The top cover of a rack unit has to snap shut at its front and come free when a flat blade is pushed down from above. Heights are from the unit's underside, depths from the front face of a 1 mm steel wall.

The wall has M3 threads on its centre line at heights 86 and 94, and a 10 mm wide slot from 122 upwards. Behind it hangs the cover's tab: 0.8 mm thick, its front face at depth 1.2, with a window 8 mm wide from height 122.4 to 127. The tab comes down from above when the cover is closed. The cover's underside is at 131.7. A lift inside can push the cover up with 37 N, and the latch must hold that. 3,000 a year.

Snapping and releasing call for a part that bends, so the latch is one acetal moulding: a flat arm 10 mm wide and 2.5 mm thick, screwed to the front of the wall at its foot. About 26 mm of it is free between the upper screw's head and the catch.

The catch is 6 mm wide and passes through slot and window. It reaches 3.6 mm behind the wall's front face, 2.4 mm past the tab's front. A 45 degree ramp on top lets the falling tab push it aside; the flat underside then holds the window's lower edge.

Releasing it bends the arm 2.4 mm, a strain of 1.5 x 2.5 x 2.4 / 26² = 1.3 %, which acetal takes, at about 14 N. The 37 N from below acts 2.9 mm off the arm's middle and bends it forward about 1 mm. That leaves the catch 1.4 mm past the tab's front, still more than the tab's 0.8 mm thickness.

CAD program (CadQuery, mm):

```python
"""Cover latch. z is the height; y runs to the rear, with the wall's front face at y = 2."""

import cadquery as cq

T = 1
COVER_T = 0.8
HEIGHT = 132.5
CEILING = HEIGHT - COVER_T
FRONT_WALL = 3
M3_HOLE = 3.4
CATCH_Z = 123
CATCH_T = 2.5
CATCH_HOOK = 3.6
CATCH_SCREWS = [(0, 86), (0, 94)]

back = FRONT_WALL - T
bottom = CATCH_SCREWS[0][1] - 5
top = CEILING - 3.2

plate = (
    cq.Workplane("XZ", origin=(0, back, 0))
    .center(0, (bottom + top) / 2)
    .rect(10, top - bottom)
    .extrude(CATCH_T)
    .edges("|Y")
    .fillet(1)
)

hook = (
    cq.Workplane("YZ")
    .polyline([
        (back, CATCH_Z),
        (back + CATCH_HOOK, CATCH_Z),
        (back + CATCH_HOOK, CATCH_Z + 0.6),
        (back, CATCH_Z + 0.6 + CATCH_HOOK),
    ])
    .close()
    .extrude(3, both=True)
)

screw_holes = (
    cq.Workplane("XZ", origin=(0, back, 0))
    .pushPoints(CATCH_SCREWS)
    .circle(M3_HOLE / 2)
    .extrude(CATCH_T)
)

result = plate.union(hook).cut(screw_holes)
```
